Front half of a robot's chest cover. Datum: the floor and the robot's upright axis.

- Below, it meets the waist at 1,046 mm, a rounded oval of about 266 x 186 mm with a 6 mm spigot inside.
- The back half meets it 8 mm behind the axis, with four M4 screws from behind: 146 mm out at 1,176 high, and 130 out at 1,067.
- The shoulder axis is 1,117 mm high. A fixed 34 mm barrel passes out through each side; the arm's round cap, 53 mm in radius, turns from 167 mm out. Inside, a frame 76 mm wide stands round that axis.
- A tablet mount with a flat 98 mm square foot sits 102 mm ahead of the axis, centred 1,103 high, on four M4 screws from inside, 75 mm square. Visitors press it with up to 50 N.
- Its lead, with a 12 mm plug, comes out 62 mm to the robot's left, 1,080 high.
- A domed collar, half-axes 140, 88 and 53 mm from 1,164 high, tucks under the neck rim.
- 24 a year; painted look.

Every edge here meets something else, on a surface curved both ways, and only 24 are wanted a year. Printing in tough resin gives that shape without a mould, and it sands and paints well. The wall is 2.4 mm.

The sides flare into round shoulder sockets that end 165 mm out, 2 mm short of the turning cap. A 38 mm hole leaves 2 mm round the barrel, and the 84 mm bore behind clears the frame.

A flat pad takes the tablet mount. Behind its four 4.5 mm holes, 12 mm bosses make the front 14 mm thick, so the screws clamp solid bosses rather than thin skin. The lead's 13 mm hole lies outside the pad.

The neckline dips from 1,208 mm near the shoulders to 1,171 in the middle, with a seat beneath it that leaves the collar 1 mm of play. Threads cut in resin would strip, so the back edge has four 8.2 mm holes for bonded M4 bushes.

CAD program (CadQuery, mm):

```python
"""Chest front."""

import math
import cadquery as cq

WALL = 2.4  # printed covers
CLEAR = {3: 3.4, 4: 4.5, 5: 5.5, 6: 6.6, 8: 9}  # clearance holes
COVER_BOSS = 15
BUSH, BOND = (8, 6), 0.2  # M4 bushes that are bonded in resin with this play; they are wider than a cover's hole, so that the cover bears on them
TORSO = [(680, 113.5, 113.5, 2), (710, 100.7, 100.7, 2), (740, 89.5, 89.5, 2), (770, 81, 81, 2), (800, 75, 75, 2), (830, 70.5, 70.5, 2), (860, 68, 68, 2),
         (890, 69, 67.5, 2), (920, 74, 69, 2), (950, 84, 73, 2.1), (980, 97, 79, 2.2), (1010, 113, 86, 2.3), (1040, 130, 92, 2.4), (1070, 144, 97, 2.4),
         (1100, 154, 100, 2.4), (1130, 159, 99.5, 2.4), (1160, 159, 96, 2.4), (1185, 151, 91, 2.4), (1208, 137, 84, 2.4)]
WAIST_TOP = 1046
CHEST_SPLIT, CHEST_ROOF = 8, 1160
NECKLINE = [(0, 1171), (30, 1175), (80, 1190), (136, 1209)]  # x, z of the front rim
DISH = [(1186, 112, 66), (1209, 134, 80)]  # the hollow inside the rim: height, half width, half depth
COLLAR_Z = 1164
COLLAR_PLAY = 1
COLLAR_SIZE = (140, 88, 53)
SOCKET_FACE, SOCKET_R, SOCKET_ROOM, SOCKET_BLEND = 165, 52.5, 42, 8
CHEST_SCREWS = [(s * x, z) for s in (1, -1) for x, z in ((146, 1176), (130, 1067))]
TABLET_Z = 1103
PAD, PAD_Y, PAD_INSIDE, SCREEN_PITCH = 98, -102, -88, 75  # VESA 75
SCREEN_LEAD, SCREEN_LEAD_D = (62, 1080), 13  # passes a USB plug
SHOULDER_Z = 1117
HOUSING_D = 34


def front(y, z=0):
    """A workplane with x to the right and z up, which looks forward."""
    return cq.Workplane("XZ", origin=(0, y, z))


def both_sides(half):
    return [(-x, z) for x, z in reversed(half) if x] + half


def ring(points):
    edge = cq.Edge.makeSpline([cq.Vector(*p) for p in points], periodic=True, parameters=list(range(len(points) + 1)))
    return cq.Wire.assembleEdges([edge])


def torso(wall=0):
    """The torso's skin as a solid, or the room that a wall leaves in it."""
    sections, turns = [], [math.radians(90 + 11.25 * k) for k in range(32)]
    for k, (z, a, b, n) in enumerate(TORSO):
        low, high = TORSO[max(k - 1, 0)], TORSO[min(k + 1, len(TORSO) - 1)]
        a, b = (v - wall * math.hypot(1, (high[i] - low[i]) / (high[0] - low[0])) for i, v in ((1, a), (2, b)))
        reach = [(abs(math.cos(t)) ** n + abs(math.sin(t)) ** n) ** (-1 / n) for t in turns]
        sections.append(ring([(a * r * math.cos(t), b * r * math.sin(t), z) for r, t in zip(reach, turns)]))
    return cq.Workplane(obj=cq.Solid.makeLoft(sections))


def dome(inset=0):
    """The collar's half ellipsoid."""
    a, b, c = (v - inset for v in COLLAR_SIZE)
    rises = [math.radians(d) for d in range(-12, 85, 8)]
    turns = [math.radians(90 + 15 * k) for k in range(24)]
    whole = cq.Solid.makeLoft([ring([(a * math.cos(r) * math.cos(t), b * math.cos(r) * math.sin(t), COLLAR_Z + c * math.sin(r)) for t in turns]) for r in rises])
    upper = cq.Workplane("XY", origin=(0, 0, COLLAR_Z - abs(inset))).box(400, 400, 100, centered=(True, True, False))
    return cq.Workplane(obj=whole).intersect(upper)


flare = (
    cq.Sketch()
    .segment((115, 0), (SOCKET_FACE, 0))
    .segment((SOCKET_FACE, SOCKET_R))
    .arc((142, 55), (115, 62))
    .close()
    .assemble()
    .vertices(">X and (not <Y)")
    .fillet(2)
    .reset()
)
sockets = (
    cq.Workplane("XY", origin=(0, 0, SHOULDER_Z))
    .placeSketch(flare)
    .revolve(360, (0, 0, 0), (1, 0, 0))
    .mirror("YZ", union=True)
)

room = (
    torso(WALL)
    .cut(cq.Workplane("XY", origin=(0, 0, CHEST_ROOF)).box(400, 400, 100, centered=(True, True, False)))
    .union(cq.Workplane("YZ", origin=(3 - SOCKET_FACE, 0, SHOULDER_Z)).circle(SOCKET_ROOM).extrude(2 * (SOCKET_FACE - 3)))
)
# bosses for the back half and the screen
for x, z in CHEST_SCREWS[1::2]:
    room = room.cut(
        cq.Workplane("XY", origin=(x + math.copysign(7, x), 0, z)).box(28, 200, COVER_BOSS).edges("|Y").fillet(7)
    )
room = room.cut(front(PAD_INSIDE, TABLET_Z).rarray(SCREEN_PITCH, SCREEN_PITCH, 2, 2).circle(6).extrude(20))

part = (
    torso()
    .union(sockets)
    .edges()
    .filter(
        lambda e: e.geomType() == "BSPLINE"
        and abs(e.positionAt(0.5).x) > 110
        and abs(e.positionAt(0.5).z - SHOULDER_Z) < 70
    )
    .fillet(SOCKET_BLEND)
)
# the front half, above the waist
part = part.intersect(
    cq.Workplane("XY", origin=(0, CHEST_SPLIT - 200, WAIST_TOP)).box(400, 200, 200, centered=(True, False, False))
)
part = part.union(front(PAD_Y, TABLET_Z).rect(PAD, PAD).extrude(-18).edges("|Y").fillet(8))
part = part.cut(room)
part = part.cut(cq.Workplane("YZ", origin=(-200, 0, SHOULDER_Z)).circle((HOUSING_D + 4) / 2).extrude(400))

# the rim, with the seat of the collar under it
part = part.cut(dome(-COLLAR_PLAY))
part = part.cut(
    cq.Workplane("XY", origin=(0, 0, COLLAR_Z + 1)).ellipse(COLLAR_SIZE[0] - 8, COLLAR_SIZE[1] - 8).extrude(-8)
)
(low_z, *low_size), (high_z, *high_size) = DISH
part = part.cut(
    cq.Workplane("XY", origin=(0, 0, low_z))
    .ellipse(*low_size)
    .workplane(offset=high_z - low_z)
    .ellipse(*high_size)
    .loft()
)
part = part.cut(front(CHEST_SPLIT + 1).spline(both_sides(NECKLINE)).close().extrude(150))

part = part.cut(front(CHEST_SPLIT).pushPoints(CHEST_SCREWS).circle((BUSH[0] + BOND) / 2).extrude(BUSH[1] + 2))
part = part.cut(front(PAD_Y, TABLET_Z).rarray(SCREEN_PITCH, SCREEN_PITCH, 2, 2).circle(CLEAR[4] / 2).extrude(-20))
part = part.cut(front(PAD_Y).pushPoints([SCREEN_LEAD]).circle(SCREEN_LEAD_D / 2).extrude(-20))

result = part
```
